Two air springs of a floating platform are fed from one valve. When the platform rocks, air would run freely from one to the other through the hose. A throttle at the inlet of every spring's tank has to slow it.
- Port: M5 thread through a wall 10.7 mm thick, in a flat face; its axis lies 12 mm above the housing's floor.
- Sealed on that face by a nylon washer, 10 mm across and 1 mm thick.
- Hose: 4 x 2.5 mm polyurethane, pushed on in line with the port.
- The valve has its own 0.1 mm jet, which sets the filling time. The throttle must not add noticeably to it.
- Clean dry air or nitrogen, filtered to 5 microns, 0.7 MPa at most.
- Quantity: 1,200 a year.

Throttle, thread and hose end fit in one piece, turned from 8 mm hexagon bar in C360 brass. That saves a separate jet and one joint.

The throttle is a 0.4 mm hole. Its area is 16 times that of the valve's 0.1 mm jet, so filling hardly notices it, and about a fortieth of the hose's, so the air between two springs does. It is also far wider than anything that passes a 5 micron filter.

Such a fine hole should be short. Only the last 2 mm, at the thread's end, are 0.4 mm; the rest is drilled 1.5 mm from the hose end.

The M5 shank is 6.5 mm long, which leaves 5.5 mm in the wall after the washer. Its 1.4 mm next to the hexagon are an undercut, which lets the hexagon pull flat on the washer; the other 5.1 mm are thread, all of it in the wall. The 2 mm hexagon takes a spanner and clears the floor by over 7 mm. The barb is 3.4 mm across, for the 2.5 mm hose.

The part in OpenSCAD (millimetres):

```openscad
// Restrictor. Slows the air between the two springs that share a valve.

$fn = 96;
eps = 0.01;

RESTRICTOR_L = 2;
JET_D = 0.4;
JET_BORE = 1.5;
BARB_L = 7;

// Outline of a barb for 4 x 2.5 polyurethane tube, rising from z.
function barb(z) = [[1.4, z], [1.4, z + 4], [1.7, z + 4], [1.15, z + BARB_L]];

JET_HEX = 8;
JET_THREAD = 6.5;
JET_HEAD = 2;
JET = [
    [2, -JET_THREAD], [2.5, 0.5 - JET_THREAD], [2.5, -1.4], [1.9, -1.4],
    [1.9, 0], [4.7, 0], [4.7, JET_HEAD - 0.4], [4, JET_HEAD]
];  // M5

outline = concat(JET, barb(JET_HEAD));
top = JET_HEAD + BARB_L;

module half_section(outline) {
    polygon(concat(
        [[0, outline[0][1]]],
        outline,
        [[0, outline[len(outline) - 1][1]]]
    ));
}

module hexagon(across_flats) {
    circle(d = across_flats / cos(30), $fn = 6);
}

module hexagon_bar(across_flats) {
    linear_extrude(100, center = true) hexagon(across_flats);
}

difference() {
    intersection() {
        rotate_extrude() half_section(outline);
        hexagon_bar(JET_HEX);
    }
    translate([0, 0, -JET_THREAD - eps])
        cylinder(d = JET_D, h = RESTRICTOR_L + 2 * eps);
    translate([0, 0, RESTRICTOR_L - JET_THREAD])
        cylinder(d = JET_BORE, h = top + JET_THREAD - RESTRICTOR_L + eps);
}
```
